The lower end plate of a gauge's oval case carries the whole case on a steel flange body. Datum: its outer face, with x across the width; the sleeve's plan is centred on x = 0.

- Flange body at (0, -2.5): a 31 mm collar against the outer face, an O-ring of 25 x 1.5 mm, and an M25 spigot with flats 23 mm apart facing ±x. A nut, 28 mm across flats, clamps from inside at 12 N·m.
- Sleeve: its end lies 5 mm up. Outline: end arcs R21 about (±11.5, 0), front arc R39.1 about (0, 14), back at y = 18 with a central recess 0.7 mm deep, 36 mm wide at its floor and ramped over 1.5 mm at each side. Its screw ports, 5.6 mm across, are at (±27.5, 0) for countersunk M3 screws.
- A foam gasket 1.5 mm thick needs a 1 mm gap at the sleeve.
- A circuit board rests 5.5 mm up, at (±19, 10.8).
- Load: 200 N sideways, 73 mm up. IP54; earths the case.
- 3,000 a year.

The plate carries 200 N x 73 mm = 14.6 N·m from the sleeve to the collar, so it is 4 mm thick. I estimate 95 MPa against a yield of about 160; this is still to be tested.

With pegs, rests, a rebate and a keyed hole on one plate, die casting in A380 forms everything in one shot. The keyed hole has 6° of draft and is sized where it is tightest: 25.3 mm, and 23.3 mm over the flats, so the body can't turn.

The O-ring's groove is 29 mm across and 1.15 mm deep, a squeeze of 23%. The collar meets metal outside it.

A rim and two screw collars stand 1 mm above the plate and stop on the sleeve, which fixes the foam's gap. Two pegs straddle each screw port with 0.15 mm of play and locate the sleeve. Two rests, 1.5 mm high, carry the board. The seats are masked from the powder coat, for earthing.

The part in build123d (millimetres):

```python
"""Bottom cap."""

from math import hypot, radians, sqrt, tan
from build123d import *

END_X, END_R = 11.5, 21  # centre and radius of the end arcs
FRONT_Y = 14  # centre of the front arc
FRONT_R = END_R + hypot(END_X, FRONT_Y)
BACK_Y, CORNER_R = 18, 1.5
RECESS_W, RECESS, RECESS_RAMP = 36, 0.7, 1.5
CAP_H = 5
PORT_D = 5.6
CAP_PROUD, CAP_EDGE_R, DRAFT = 0.35, 0.8, 2.5
HOLE_DRAFT, STEP_DRAFT, ROOT_R = 6, 10, 0.8
REBATE, REBATE_IN, STOP_D = 1, 0.6, 5.6  # rim and screw collars meet the sleeve with the foam squeezed 33%
FLOOR = CAP_H - REBATE  # the bottom cap leads a hand's 200 N on the case into the flange
PEG_D, PEG_H, PEG_ANGLE, PEG_PLAY = 2.6, 2, 60, 0.15  # two pegs straddle each screw port
PEG = Vector((PORT_D + PEG_D) / 2 + PEG_PLAY, 0).rotate(Axis.Z, 180 - PEG_ANGLE)
GASKET_T = 1.5
SCREW_X = 27.5
SCREWS = [(-SCREW_X, 0), (SCREW_X, 0)]
SCREW_HEAD = 5.5
SCREW_SUNK = 0.3
SINK_D = 5.7
SCREW_LAND = 0.4
SCREW_CLEAR = 3.4
SINK_Z = SCREW_SUNK + SCREW_LAND + (SCREW_HEAD - SCREW_CLEAR) / 2
FLANGE_Y = -2.5
COLLAR_D = 31
HEAD_D = 25
HEAD_FLATS = 23
NECK_GLAND = 1.15
NECK_GLAND_D = 29
HOLE_PLAY = 0.15  # a side, where the keyed hole is tightest round the flange body
BOARD_Y = 10.8
REST_X, REST_D = 19, 4  # the main board stands on two rests
ON = (Align.CENTER, Align.CENTER, Align.MIN)
UNDER = (Align.CENTER, Align.CENTER, Align.MAX)


def outline(grow):
    """The case's plan, grown or shrunk. Inside the wall the back runs straight along the recess."""
    blend = Vector(0, FRONT_Y) + Vector(END_X, -FRONT_Y).normalized() * (FRONT_R + grow)
    floor = BACK_Y - RECESS + grow
    back = floor + RECESS if grow >= 0 else floor
    corner = (END_X + sqrt((END_R + grow) ** 2 - back**2), back)
    ramp = [(RECESS_W / 2 + RECESS_RAMP, back), (RECESS_W / 2, floor)] if grow >= 0 else []
    with BuildSketch() as plan:
        with BuildLine():
            RadiusArc(corner, blend, END_R + grow)
            mirror(about=Plane.YZ)
            RadiusArc(blend, (-blend.X, blend.Y), FRONT_R + grow)
            Polyline(corner, *ramp, *[(-x, y) for x, y in reversed([corner, *ramp])])
        make_face()
        fillet(plan.vertices().filter_by_position(Axis.Y, floor - 1, back + 1), CORNER_R)
    return plan.sketch


def cap_plate():
    """The plate with its rim, collars, pegs and screw holes: the outer face on z = 0, the rim upward."""
    with BuildPart() as cap:
        with BuildSketch(Plane.XY.offset(FLOOR)) as plan:
            add(outline(CAP_PROUD))
        extrude(amount=-FLOOR, taper=DRAFT)
        fillet(cap.edges().group_by(Axis.Z)[0], CAP_EDGE_R)
        extrude(plan.sketch, REBATE)
        with BuildSketch(Plane.XY.offset(CAP_H)):  # the gasket's rebate
            add(outline(-REBATE_IN))
        extrude(amount=-REBATE, taper=HOLE_DRAFT, mode=Mode.SUBTRACT)
        with BuildSketch(Plane.XY.offset(FLOOR)) as collars:  # the screws clamp through these collars
            with PolarLocations(SCREW_X, 2):
                Circle(STOP_D / 2)
                with Locations((PEG.X, 0)):
                    SlotCenterToCenter(2 * PEG.Y, PEG_D + 0.8, rotation=90)
            fillet(collars.vertices().filter_by_position(Axis.Y, 1 - PEG.Y, PEG.Y - 1).filter_by(lambda v: abs(v.X) < SCREW_X), ROOT_R)
        extrude(amount=REBATE, taper=HOLE_DRAFT)
        with BuildSketch(Plane.XY.offset(CAP_H)), PolarLocations(SCREW_X, 2), Locations(PEG, (PEG.X, -PEG.Y)):  # pegs locate the sleeve
            Circle(PEG_D / 2)
        extrude(amount=PEG_H, taper=STEP_DRAFT)
        cone = (SINK_D - SCREW_CLEAR) / 2
        with Locations(*SCREWS):  # the whole cone of each head bears and seals
            Cone(SINK_D / 2 + 0.1, SINK_D / 2, SINK_Z - cone, align=ON, mode=Mode.SUBTRACT)
            with Locations((0, 0, SINK_Z)):
                Cone(SINK_D / 2, SCREW_CLEAR / 2, cone, align=UNDER, mode=Mode.SUBTRACT)
                Cone(SCREW_CLEAR / 2, SCREW_CLEAR / 2 + 0.2, CAP_H - SINK_Z, align=ON, mode=Mode.SUBTRACT)
    return cap.part


with BuildPart() as cap:
    add(cap_plate())
    with BuildSketch(), Locations((0, FLANGE_Y)):  # gland of the neck O-ring
        Circle(NECK_GLAND_D / 2)
    extrude(amount=NECK_GLAND, taper=STEP_DRAFT, mode=Mode.SUBTRACT)
    mouth = HOLE_PLAY + (FLOOR - NECK_GLAND) * tan(radians(HOLE_DRAFT))
    with BuildSketch(Plane.XY.offset(FLOOR)), Locations((0, FLANGE_Y)):  # keys the flange body
        Circle(HEAD_D / 2 + mouth)
        Rectangle(HEAD_FLATS + 2 * mouth, COLLAR_D, mode=Mode.INTERSECT)
    extrude(amount=-FLOOR, taper=HOLE_DRAFT, mode=Mode.SUBTRACT)
    with BuildSketch(Plane.XY.offset(FLOOR)), Locations((-REST_X, BOARD_Y), (REST_X, BOARD_Y)):  # rests of the main board
        Circle(REST_D / 2)
    extrude(amount=GASKET_T, taper=STEP_DRAFT)

result = cap.part
```
